Job: guide one finger of a gripper and tie its motion to a pinion. 8,000 a year, in greased bushes behind lip seals.

All positions run inward from the shoulder that meets the finger's washer (bore 4.3 mm):
- An M4 nut holds the finger and ends 11 mm outside the shoulder.
- Pinion: module 0.6, 22 teeth, 20°, 14.4 mm over the tips, face 5 mm. Its axis passes 9.1 mm beside the shaft's axis, 49 mm from the shoulder at half stroke, when one of its teeth points at the shaft. Travel is 10 mm either way.
- Two 6 mm bushes are fixed in the housing. They begin 25 mm either side of the pinion's axis, and the teeth must not enter them.
- Seals end 32 mm from the pinion's axis. The free end must never leave the far one.
- With the finger closed, 5.5 mm of shaft is free for a tool that keeps the teeth square to the pinion while the nut is tightened.
- Tooth load: 30 N.

Guide and rack in one round shaft save a separate gear strip. It is stainless 303, turned, toothed and ground to 5.96 mm for the 6 mm bushes.

Fully open, the shoulder stands 59 mm from the pinion's axis. A running length of 93 mm puts the free end 34 mm beyond the axis, past the far seal. The shaft goes in free end first, where a 20° cone leads it through the seals; the shoulder end has the same cone. The teeth follow through the first seal and would cut its lips, so a shim sleeve in that seal, up to the bush, must shield them.

The pinion's pitch radius is 6.6 mm, so the pitch line lies 9.1 - 6.6 = 2.5 mm from the shaft's axis. A gap sits 49 mm from the shoulder to meet the pinion's tooth. Fifteen gaps reach 13.9 mm either side of it. The mesh needs 10 mm of travel plus 3.8 mm of pinion, and the bushes come within 25 - 10 = 15 mm, so the teeth just suffice and stay out.

Two flats, 5 mm across and 3.5 mm long between their corners, lie 2 mm from the shoulder, in the free stretch. The 2 mm radii in the corners take 0.54 mm at each end and leave 2.4 mm flat. A tool on them, no thicker than that, sets the teeth upright.

CAD program (CadQuery, mm):

```python
"""Rack."""

from math import pi, radians, tan
import cadquery as cq

open_gap = 118
stroke = 20  # each finger
closed_length = 108  # over the free shaft ends
finger_x = open_gap / 2
mid_stroke_x = finger_x - stroke / 2
rack_y = 9.1
bush_bore = 6
shaft_d = bush_bore - 0.04
shaft_length = closed_length / 2 + finger_x - stroke
stem_thread = 4
stem_length = 12
stem_chamfer = 0.5
shaft_lead, shaft_lead_length = 0.25, 0.7  # at both ends, a 20 degree cone that starts inside the seals' lips
flats_across = 5
flats_length = 3.5
flats_collar = 2
flats_ramp, flats_radius = 30, 2  # the flats run out on ramps, which end short of the seal
module, pinion_teeth, pressure_angle = 0.6, 22, 20
rack_gaps, backlash = 15, 0.03  # thinning of each member
pitch_radius = module * pinion_teeth / 2
tooth_pitch = pi * module
rack_pitch_line = rack_y - pitch_radius


def flats_outline(top, length):
    """The cut for one spanner flat, from z = top downward, as (distance from the axis, z): ramp, flat, ramp."""
    rise = shaft_d - flats_across
    run = rise / tan(radians(flats_ramp))
    return [(flats_across / 2 + rise, top + run), (flats_across / 2, top), (flats_across / 2, top - length), (flats_across / 2 + rise, top - length - run)]


def spanner_flats(top, length):
    """What two flats take off a shaft."""
    flat = (
        cq.Workplane("XZ")
        .polyline(flats_outline(top, length)).close()
        .extrude(shaft_d, both=True)
        .edges("|Y").edges("<X").fillet(flats_radius)
    )
    return flat.union(flat.mirror("YZ"))


def shaft(length, top_lead=True, bottom_lead=True):
    """The ground running length, down from z = 0, with a lead-in cone at the ends that go through a seal."""
    radius, start = shaft_d / 2, shaft_d / 2 - shaft_lead
    top = [(start, 0), (radius, -shaft_lead_length)] if top_lead else [(radius, 0)]
    bottom = [(radius, shaft_lead_length - length), (start, -length)] if bottom_lead else [(radius, -length)]
    return (
        cq.Workplane("XZ")
        .polyline([(0, 0), *top, *bottom, (0, -length)]).close()
        .revolve(360, (0, 0, 0), (0, 1, 0))
    )


stem = cq.Workplane("XY").circle(stem_thread / 2).extrude(stem_length).faces(">Z").edges().chamfer(stem_chamfer)
rack = shaft(shaft_length).union(stem).cut(spanner_flats(-flats_collar, flats_length))

# Teeth toward +x; the middle gap faces the pinion at half stroke
flank = tan(radians(pressure_angle))
half_gap = tooth_pitch / 4 + backlash / 2
root, tip = -1.25 * module, module
gap = (
    cq.Workplane("XZ", origin=(rack_pitch_line, 0, -mid_stroke_x))
    .polyline([(root, -half_gap - root * flank), (tip, -half_gap - tip * flank),
               (tip, half_gap + tip * flank), (root, half_gap + root * flank)]).close()
    .extrude(shaft_d / 2, both=True)
)
for i in range(rack_gaps):
    rack = rack.cut(gap.translate((0, 0, (i - (rack_gaps - 1) / 2) * tooth_pitch)))

result = rack
```
